A camera's head turns on a 9 mm acetal post. Seven wires run up an open channel in the post's side, and this part closes it.

- Channel: 3.4 mm wide, its floor 0.6 mm from the post's axis.
- Rebate for this part: 4.6 mm wide and 31.5 mm long, its seat 2.9 mm from the axis. Heights count from its lower end.
- From 0.5 to 2.5 mm up, the post turns 350° in a greased 9.2 mm ABS bore and must be round there.
- Wires: two of 0.9 mm and five of 0.6 mm. Below, they form a loose coil that tugs at every turn; no tug may reach the plugs above.
- Up to 24 mm, nothing may stand outside the 9 mm circle. Above that there is room round the post.
- 50,000 a year.

This strip has two jobs: to complete a bearing and to grip the wires. It is acetal like the post, so the journal wears evenly against the ABS bore, and it is injection moulded with the parting on its flat inner face.

Outside it follows the 9 mm circle. It is 4.5 mm wide and 31.3 mm long, which leaves 0.1 mm at each end of the rebate.

The grip is a pad on the inner face, centred 26 mm up, where a cable tie has room round the post. The pad reaches to 1.6 mm from the axis and leaves a gap of 1.0 mm over the channel's floor. The wires' sections add up to 2.7 mm² in 3.4 mm², about four fifths full, so they are held without being crushed. The pad is flat for 5 mm, and a 1.5 mm ramp at each end keeps an edge from cutting the insulation.

The model, in CadQuery:

```python
"""Neck cover. Closes the harness's channel and makes the journal round. The neck's tie draws its pad down on the wires.
The post's axis is x = y = 0, and the channel opens toward +x. z counts from the table that the camera stands on: the rebate's lower end is at 112.5."""

import cadquery as cq

PLAY = 0.1
POST_D = 9.0
CHANNEL_WIDTH, POST_WEB = 3.4, (-1.4, 0.6)  # the wires' channel has its floor at 0.6; a like one in the post's far side, down to -1.4, only keeps the walls even
COVER_X, COVER_WIDTH, COVER_Z = 2.9, 4.6, (112.5, 144.0)  # the rebate: its seat, its width and its two ends
CLAMP_GAP, CLAMP_LENGTH = 1.0, 5.0  # under the cover's pad the wires' 2.7 mm2 fill four fifths of the channel
NECK_TIE_Z = 138.5

bottom, top = COVER_Z
height = top - bottom - 2 * PLAY
pad, ramp = POST_WEB[1] + CLAMP_GAP, 1.5

cover = (
    cq.Workplane("XY", origin=(0, 0, bottom + PLAY))
    .circle(POST_D / 2)
    .extrude(height)
    .intersect(
        cq.Workplane("XY", origin=(COVER_X, 0, bottom + PLAY))
        .box(POST_D, COVER_WIDTH - PLAY, height, centered=(False, True, False))
    )
)
clamp = (
    cq.Workplane("XZ", origin=(0, 0, NECK_TIE_Z))
    .polyline([
        (COVER_X, -CLAMP_LENGTH / 2 - ramp),
        (COVER_X, CLAMP_LENGTH / 2 + ramp),
        (pad, CLAMP_LENGTH / 2),
        (pad, -CLAMP_LENGTH / 2),
    ])
    .close()
    .extrude(CHANNEL_WIDTH / 2 - PLAY, both=True)
)

result = cover.union(clamp)
```
